Holds a welding torch above the tool axis of a robot's wrist. Datum: the tool axis at the outer face of an 8 mm insulating disc on the tool flange; heights are towards the torch.

- Four M6 screws on a 50 mm circle, at 45° to the height direction, each in an insulating bush 8 mm across and 11.5 mm long
- A 6 mm ceramic dowel, 25 mm above the axis, stands 9 mm out of the disc and must not work its way out
- Torch clamp: flat base 36 mm wide at height 84, four M6 threads 42 and 78 mm ahead, 10 mm to each side
- The wrist's prongs swing past: stay within 28 mm of the centre plane up to height 25, and within 20 mm above height 35; the same limits hold as far below the axis
- A collision at the torch's tip loads it with up to 18 N·m before the torch's sensor gives way
- Spatter; 400 a year

Two flat seats at right angles suggest an angle section. I saw a 60 mm length from 120 × 100 × 12 mm aluminium angle, then trim and drill both legs on the mill. Cutting it from a block would turn most of the metal into chips.

The 12 mm leg also suits the 11.5 mm bushes: each stops just short of the disc, so the screw clamps the bracket and not the bush.

The upright leg is 52 mm wide round the flange screws and narrows to 36 mm above them and to 31 mm at its foot, to pass the prongs. The top leg keeps 36 mm, the width of the clamp. At its screw holes 22.8 mm of width remains: 18,000 ÷ (22.8 × 12² ÷ 6) = 33 MPa, so the bracket stays straight in a collision.

The dowel's hole is blind, 9.3 mm deep, which traps the dowel. The bush holes are 8.1 mm. Tumbling and paint finish it.

CAD program (FreeCAD, mm):

```python
"""Torch bracket. x runs along the tool axis, with the insulating disc's outer face at x = 108; z is the height, and y = 0 the centre plane."""

import math
import FreeCAD as App
import Part
from FreeCAD import Vector

CLEAR = {3: 3.4, 4: 4.5, 5: 5.5, 6: 6.6, 8: 9, 10: 11, 12: 13.5}


def polar(radius, angle):
    return radius * math.cos(math.radians(angle)), radius * math.sin(math.radians(angle))


def ring(pcd, count, start=0):
    return [polar(pcd / 2, start + 360 * k / count) for k in range(count)]


def grid(us, vs):
    return [(u, v) for u in us for v in vs]


TOOL_SCREWS = ring(50, 4, 45)
TOOL_DOWEL = [(0, 25)]
BRACKET_BACK, BRACKET_TOP, BRACKET_WIDTH, HIP, WAIST = 108, 84, 60, 26, 18  # hip and waist are half widths that clear the wrist's prongs
ANGLE = [(BRACKET_BACK, -36), (120, -36), (120, 72), (208, 72), (208, BRACKET_TOP), (BRACKET_BACK, BRACKET_TOP)]  # 120 x 100 x 12
CLAMP_SCREWS = grid((150, 186), (-10, 10))
BACK_FLANK = [(9, -44), (HIP, -23.5), (HIP, 23.5), (WAIST, 33), (WAIST, 96), (45, 96), (45, -44)]
TOP_FLANK = [(110, WAIST), (220, WAIST), (220, 45), (110, 45)]


def prism(points, direction):
    """A polygon drawn along a direction."""
    return Part.Face(Part.makePolygon(points + points[:1])).extrude(direction)


blank = prism([Vector(x, -BRACKET_WIDTH / 2, z) for x, z in ANGLE], Vector(0, BRACKET_WIDTH, 0))

# What is cut away beside the open walls
back_start = BRACKET_BACK - 0.5
back_flank = prism([Vector(back_start, y, z) for y, z in BACK_FLANK], Vector(121 - back_start, 0, 0))
waist_edges = [e for e in back_flank.Edges
               if abs(e.CenterOfMass.y - WAIST) < 0.01 and abs(e.CenterOfMass.z - 33) < 0.01]
back_flank = back_flank.makeFillet(8.5, waist_edges)
top_flank = prism([Vector(x, y, 71) for x, y in TOP_FLANK], Vector(0, 0, BRACKET_TOP + 0.5 - 71))

cuts = []
for flank in (back_flank, top_flank):
    cuts += [flank, flank.mirror(Vector(0, 0, 0), Vector(0, 1, 0))]

for y, z in TOOL_SCREWS:
    cuts.append(Part.makeCylinder(8.1 / 2, 121 - back_start, Vector(back_start, y, z), Vector(1, 0, 0)))
for y, z in TOOL_DOWEL:  # the blind hole keeps the dowel in
    cuts.append(Part.makeCylinder(6.1 / 2, 117.3 - back_start, Vector(back_start, y, z), Vector(1, 0, 0)))
for x, y in CLAMP_SCREWS:
    cuts.append(Part.makeCylinder(CLEAR[6] / 2, BRACKET_TOP + 0.5 - 71, Vector(x, y, 71)))

piece = blank
for tool in cuts:
    piece = piece.cut(tool)

result = piece.removeSplitter()
Part.show(result)
```
